This is the sliding half of a carton gripper, hung from two linear carriages and pulled against the carton with 1,680 N. Taking the gripping face and the carriages' underside as zero, the carriages are centred 58 mm behind the face and 145 mm to each side, each with four M6 on 35 x 50 mm (the 50 mm along the travel); the pulling lug sits on top and takes four M8 from below at ±88 mm across, 65 and 85 mm behind the face. The carton's push centres 189 mm down and the jaw may reach 370 mm down; four ribs, 7.9 mm thick, will be welded behind it at ±68 and ±215 mm, it grips 2.4 million times a year, and 60 are built yearly.

The jaw needs a level flange for carriages and lug and an upright face for the carton, so one plate with one bend makes both. 5052-H32 bends cold, welds to the ribs and stands repeated load.

The push gives 1,680 x 0.189 = 317 N m at the top. Over 490 x 9.53 mm the bare plate would see 43 MPa; the ribs take most of that, which matters because their welds tire first.

The inside bend radius is 15 mm, 1.6 times the thickness. The flange is 100 mm long. Its flat begins 24.5 mm behind the face, which clears the heads of the first carriage screws at 33 mm.

The face is 490 mm wide and 364 mm high. Three tall and three short slots, 56 mm wide, and four scallops in the lower edge take about 1 kg off the moving mass. The slots lie between the lines of the ribs. The outline is laser-cut before bending.

The model, in build123d:

```python
"""Moving jaw."""

import math
from collections import namedtuple
from functools import cache
from build123d import *

DOWN = (0, 0, -1)
PIPE_THREAD = 16.662  # G 3/8
PITCH = {3: 0.5, 4: 0.7, 5: 0.8, 6: 1, 8: 1.25, 10: 1.5, 12: 1.75, 16: 2, 20: 2.5, PIPE_THREAD: 1.337}
CLEARANCE = {3: 3.4, 4: 4.5, 5: 5.5, 6: 6.6, 8: 9, 10: 11, 12: 13.5, 16: 17.5, 20: 22}


def plus(a, b):
    return tuple(p + q for p, q in zip(a, b))


def grid(xs, ys):
    return [(x, y) for x in xs for y in ys]


FRAME_X = 145
JAW_SHEET, JAW_BEND, JAW_WIDTH, JAW_SLOT, JAW_SLOT_X = 9.53, 15, 490, 56, (-136, 0, 136)
MOVING_JAW_Y, MOVING_JAW_HEIGHT, MOVING_JAW_FLANGE, MOVING_JAW_SLOTS = 460, 364, 100, ((38, 202), (224, 290))
SCALLOP, SCALLOP_X = 62, (-177, -59, 59, 177)
CARRIAGE_Y = 518
CARRIAGE_SCREWS = grid((-17.5, 17.5), (-25, 25))
LUG_Y = 535
LUG_SCREWS = grid((-88, 88), (-10, 10))
Holes = namedtuple("Holes", "name kind d depth places way lead angle fine", defaults=(DOWN, 0, 45, None))


def drilled(name, d, depth, places, way=DOWN):
    return Holes(name, "drill", d, depth, places, way)


def lead_length(width, angle):
    return round(width / math.tan(math.radians(angle)), 3)


def pilot(holes):
    """Diameter and full depth of the drill that opens a hole."""
    if holes.kind == "tap":
        pitch = holes.fine or PITCH[holes.d]
        return round(holes.d - pitch + 0.01, 1), holes.depth + 2.5 * pitch
    return (holes.d - 0.2 if holes.d <= 13 else holes.d - 0.5, holes.depth + 0.5) if holes.kind == "ream" else (holes.d, holes.depth)


def turned(profile):
    with BuildPart() as part:
        with BuildSketch(Plane.XZ):
            Polygon(*[p for p, q in zip(profile, profile[1:] + profile[:1]) if math.dist(p, q) > 1e-6], align=None)
        revolve(axis=Axis.Z)
    return part.part


def cut(table):
    """Cuts a table of holes from the part in hand."""
    for holes in table:
        r, (d, depth) = holes.d / 2, pilot(holes)
        full = depth if holes.kind == "ream" else holes.depth
        point = 0 if holes.kind in ("bore", "counterbore") else d / 2 / math.tan(math.radians(59))
        tool = turned([(0, -0.2), (r + holes.lead, -0.2), *([(r + holes.lead, 0), (r, lead_length(holes.lead, holes.angle))] if holes.lead else []),
                       (r, full), (d / 2, full), (d / 2, depth), (0, depth + point)])
        add([Plane(place, z_dir=holes.way) * tool for place in holes.places], mode=Mode.SUBTRACT)


LUG_BOLTS = [plus((0, LUG_Y), p) for p in LUG_SCREWS]
CARRIAGE_BOLTS = [plus((x, CARRIAGE_Y), p) for x in (-FRAME_X, FRAME_X) for p in CARRIAGE_SCREWS]
MOVING_JAW_HOLES = [drilled("carriage screws", CLEARANCE[6], JAW_SHEET + 1, [(x, y - MOVING_JAW_Y, 0) for x, y in CARRIAGE_BOLTS]),
                    drilled("lug screws", CLEARANCE[8], JAW_SHEET + 1, [(x, y - MOVING_JAW_Y, 0) for x, y in LUG_BOLTS])]


def jaw_openings(height, slots, scallops):
    """Slots and scallops, as seen on the jaw's face."""
    with BuildSketch() as openings:
        for top, bottom in slots:
            with Locations(*[(x, -(top + bottom) / 2) for x in JAW_SLOT_X]):
                SlotOverall(bottom - top, JAW_SLOT, rotation=90)
        for x in scallops:
            with Locations((x, -height)):
                Circle(SCALLOP / 2)
    return openings.sketch


def jaw(sheet, bend, height, flange, slots, scallops, holes):
    with BuildPart() as piece:
        with BuildSketch(Plane.YZ) as section:
            Polygon((0, 0), (0, -height), (sheet, -height), (sheet, -sheet), (flange, -sheet), (flange, 0), align=None)
            fillet(section.vertices().sort_by_distance((0, 0))[0], bend + sheet)
            fillet(section.vertices().sort_by_distance((sheet, -sheet))[0], bend)
        extrude(amount=JAW_WIDTH / 2, both=True)
        extrude(Plane.XZ * jaw_openings(height, slots, scallops), amount=sheet + 1, both=True, mode=Mode.SUBTRACT)
        cut(holes)
    return piece.part


@cache
def make_moving_jaw():
    return jaw(JAW_SHEET, JAW_BEND, MOVING_JAW_HEIGHT, MOVING_JAW_FLANGE, MOVING_JAW_SLOTS, SCALLOP_X, MOVING_JAW_HOLES)


result = make_moving_jaw()
```
